The rear door of a robot is a flat 3 mm steel sheet, 1,060 mm wide and 780 mm high, with corners of 60 mm radius. It needs a stiff border that closes the space between the sheet and the body.

- Distance from the back of the sheet to the body: 67 mm.
- On the latch side the border closes on two rubber buffers 5 mm high, 160 mm below and 140 mm above mid-height and 528.5 mm from the door's middle.
- Two weld-on hinges sit on the opposite upright side, 230 mm above and below mid-height.
- The border lies flush with the sheet's outline.
- Rain, hose water, and slamming by hand.
- 30 doors a year.

A strip standing on edge behind the sheet gives the door its stiffness and hides the gap. I use the sheet's own 3 mm in S235, so both weld with the same settings and the hinges have enough metal to hold to.

It is 63 mm deep. That leaves 4 mm to the body, so the latch squeezes the 5 mm buffers by one millimetre and the door does not rattle.

A closed ring would be hard to take off the rolls. I split the border at mid-height into two equal U shapes, each with two rolled corners of 60 mm. The same piece, turned over, makes the other half, and each half carries one hinge and meets one buffer. The ends stop 0.25 mm short of the middle, which leaves a 0.5 mm gap on each side for the butt weld.

CAD program (CadQuery, mm):

```python
"""Door rim."""

import cadquery as cq

SKIN_T = 3
DOOR_W = 1060
DOOR_Z = (370, 1150)
DOOR_DEPTH = 66
DOOR_R = 60

DOOR_H = DOOR_Z[1] - DOOR_Z[0]

w, h = DOOR_W / 2, DOOR_H / 2
rim = (
    cq.Workplane("XY")
    .moveTo(w, 0.25)
    .lineTo(w, h - DOOR_R)
    .tangentArcPoint((w - DOOR_R, h), relative=False)
    .lineTo(-w + DOOR_R, h)
    .tangentArcPoint((-w, h - DOOR_R), relative=False)
    .lineTo(-w, 0.25)
    .lineTo(-w + SKIN_T, 0.25)
    .lineTo(-w + SKIN_T, h - DOOR_R)
    .tangentArcPoint((-w + DOOR_R, h - SKIN_T), relative=False)
    .lineTo(w - DOOR_R, h - SKIN_T)
    .tangentArcPoint((w - SKIN_T, h - DOOR_R), relative=False)
    .lineTo(w - SKIN_T, 0.25)
    .close()
    .extrude(DOOR_DEPTH - SKIN_T)
)

result = rim
```
